- Stops bottles on a moving chain when an air cylinder pushes it across. Two gates side by side must be able to trap a single bottle between their fingers.
- Datum: centre of the cylinder's nose plate, front face. The plate is 60 mm wide, with M4 threads 23 mm either side.
- The chain's centreline lies 124 mm ahead with the cylinder in, and 64 mm ahead with it out. The cylinder can be set back up to 32 mm.
- Each gate's mount is 70 mm wide, centred on the nose. Midway between the two mounts stands a sensor post 24 mm wide, which reaches up between the fingers.
- Bottles: 30 to 80 mm across.
- Height: 20 mm between the chain and the lowest rail setting.
- Load: a queue of 14 kg pushes along the chain with 28 N.
- Wet spills. 400 a year, for both hands.

The finger is an L of 4 mm stainless 304. Its short leg screws to the nose plate; its long leg reaches out beside the cylinder. That leg runs 35 to 39 mm from the centre, just outside the 70 mm mount. Two gates can therefore stand close with their fingers face to face, and the gap between them can be set to one small bottle. At 30 mm it leaves 3 mm on either side of the sensor post.

It reaches 94 mm from the nose. Drawn in, the tip stops 30 mm short of the centreline and clears bottles under 60 mm, while one of 60 would just touch it; set back a little over 10 mm, it clears 80. Pushed out, it still crosses the centre.

At 16 mm high it leaves 2 mm above and below. The queue at the very tip gives 28 × 90 / 42.7 mm³ = 59 MPa, far under the yield of 304.

The shape is symmetrical about mid-height, so the same piece, turned over, serves the other hand. It is laser-cut, bent once with a 4 mm inside radius, then drilled.

CAD program (OpenSCAD, mm):

```openscad
// Gate finger. The datum, the centre of the nose plate's front face, lies at (0, 11, 12.5); +Y points to the chain.

$fn = 96;
eps = 0.01;

BOTH = [-1, 1];
CLEAR_4 = 4.5;
TWIN = [62, 110, 25];
TWIN_NOSE = 11;
FINGER_T = 4;
FINGER_H = 16;
FINGER_X = -37;
FINGER_TIP = 105;

NOSE_HOLES = [for (s = BOTH) [s * 23, 0]];

mid_z = TWIN[2] / 2;
outer_x = FINGER_X - FINGER_T / 2;
inner_x = FINGER_X + FINGER_T / 2;
outer_y = TWIN_NOSE;
inner_y = TWIN_NOSE + FINGER_T;

bend = [inner_x + FINGER_T, inner_y + FINGER_T];

function arc(c, r, from, to, n = $fn / 4) =
    [for (i = [0:n]) let (a = from + (to - from) * i / n) c + r * [cos(a), sin(a)]];

// A sheet bent to an inside radius of its own thickness
module finger() {
    translate([0, 0, mid_z])
        linear_extrude(FINGER_H, center = true)
            polygon(concat(
                [[30, outer_y]],
                arc(bend, 2 * FINGER_T, 270, 180),
                [[outer_x, FINGER_TIP], [inner_x, FINGER_TIP]],
                arc(bend, FINGER_T, 180, 270),
                [[30, inner_y]]
            ));
}

difference() {
    finger();
    for (p = NOSE_HOLES)
        translate([p[0], TWIN_NOSE - eps, mid_z + p[1]])
            rotate([-90, 0, 0])
                cylinder(h = FINGER_T + 2 * eps, d = CLEAR_4);
}
```
